The free end of a 12 mm ball screw turns inside a hollow rod with a 14 mm bore, and this part keeps the steel tip from touching the rod. It sits on the screw's end journal, 8 mm in diameter and 10 mm long, between the screw's shoulder and a 12 mm washer held by a nut. The screw turns at up to 4,000 rpm while the rod slides past at up to 267 mm/s. The load is only the tip's own wander, and there is some grease. 400 are needed a year.

It must slide along the rod and turn on the screw at once, with little grease, so I choose acetal, turned from rod. The bush is left free on its journal. If it stays still in the rod, it rubs at the 8 mm diameter, where 4,000 rpm is 1.7 m/s; fixed to the screw, it would rub at its outside at 2.9 m/s.

The outside is 13.7 mm and the bore 8.1 mm. That lets the tip move 0.15 + 0.05 = 0.2 mm off centre, against the 1 mm gap between screw and rod. The length is 9.8 mm, so the nut clamps the washer on the journal's end and the bush keeps 0.2 mm of end float. One outer edge and the opposite bore edge have 0.5 mm chamfers.

The part in OpenSCAD (millimetres):

```openscad
// Tip bush.

$fn = 96;

LEAD_IN = 0.5;
TIP_L = 10;
TIP_BUSH_D = 13.7;
TIP_BUSH_BORE = 8.1;
TIP_BUSH_L = TIP_L - 0.2;

// The half section: a lead-in outside at the foot and in the bore at the top.
rotate_extrude()
    polygon([
        [TIP_BUSH_BORE / 2, 0],
        [TIP_BUSH_D / 2 - LEAD_IN, 0],
        [TIP_BUSH_D / 2, LEAD_IN],
        [TIP_BUSH_D / 2, TIP_BUSH_L],
        [TIP_BUSH_BORE / 2 + LEAD_IN, TIP_BUSH_L],
        [TIP_BUSH_BORE / 2, TIP_BUSH_L - LEAD_IN]
    ]);
```
